A pair of these connects the fixed pivot of a toggle clamp to its driven joint, one on each side. Two pins of 3.97 mm pass through, 29 mm apart, with heads or clips up to 7 mm across. At the pins the lever runs 0.15 mm off a flat plate, with about 2.3 mm between that plate and the pin's head. Rivet heads, 6 mm across and 1 mm high, stand on the plate, and the lever has to pass over them. When shut, one lies midway, 15 mm from the fixed pin; when open, another lies 18.7 mm along and 4.2 mm to one side. Each lever carries 1,260 N of tension and swings 55 degrees, 300 times a day indoors. Supply 80 a year.

A flat lever would hit the rivets, so this one is cranked outward by 1.5 mm between its pins. Its raised bridge clears the 1 mm heads by about 0.65 mm and is nearly 12 mm long, enough for the head that lies midway. The ends stay flat to 3.5 mm past each pin's centre, which seats the 7 mm heads and clips.

The crank costs strength, because the pull no longer runs through the metal. For 2 mm sheet 9.5 mm wide, 1,260 N gives 66 MPa of tension and 1,260 x 1.505 / 6.33 = 300 MPa of bending. At about 366 MPa plain structural steel would yield, so the lever is C45, hardened after forming.

It is laser cut, then cranked over a mandrel with 3 mm bends. The 4 mm holes are ground after hardening to keep the 29 mm spacing.

The model, in CadQuery:

```python
"""Lever. Cranked outward, so that it passes over the rivet heads."""

from math import cos, radians, sin
import cadquery as cq

LEVER_L = 29
SHEET = 2
PIN_D = 4
LEVER_W, LEVER_R, CRANK_ANGLE, CRANK_FLAT, CRANK_AT = 9.5, 3, 24, 2, 3.5
CRANK_RUN = 2 * (LEVER_R + SHEET / 2) * sin(radians(CRANK_ANGLE)) + CRANK_FLAT * cos(radians(CRANK_ANGLE))
LEVER_BRIDGE = LEVER_L - 2 * (CRANK_AT + CRANK_RUN)


def strip(plane, start, runs, thickness, heading=0):
    """The edge view of bent sheet. runs: flat lengths, and (angle, inside radius) for bends."""
    sketch = cq.Workplane(plane).moveTo(*start)
    back = [(-run[0], run[1]) if isinstance(run, tuple) else run for run in reversed(runs)]
    # out along the lower side, back along the upper: the sheet is always on the left
    for side in (runs, back):
        for run in side:
            if isinstance(run, tuple):
                angle, radius = run
                if angle > 0:
                    radius += thickness
                chord = 2 * radius * sin(radians(abs(angle) / 2))
                along = radians(heading + angle / 2)
                sketch = sketch.tangentArcPoint((chord * cos(along), chord * sin(along)))
                heading += angle
            else:
                sketch = sketch.polarLine(run, heading)
        sketch = sketch.polarLine(thickness, heading + 90)
        heading += 180
    return sketch.close()


LEVER_END = LEVER_W / 2 + CRANK_AT
LEVER_RUNS = [LEVER_END, (CRANK_ANGLE, LEVER_R), CRANK_FLAT, (-CRANK_ANGLE, LEVER_R), LEVER_BRIDGE,
              (-CRANK_ANGLE, LEVER_R), CRANK_FLAT, (CRANK_ANGLE, LEVER_R), LEVER_END]

outline = (
    cq.Workplane("XY")
    .center(LEVER_L / 2, 0)
    .slot2D(LEVER_L + LEVER_W, LEVER_W)
    .rarray(LEVER_L, 1, 2, 1)
    .circle(PIN_D / 2)
    .extrude(3 * SHEET, both=True)
)

lever = (
    strip("XZ", (-LEVER_W / 2, 0), LEVER_RUNS, SHEET)
    .extrude(LEVER_W, both=True)
    .intersect(outline)
)

result = lever
```
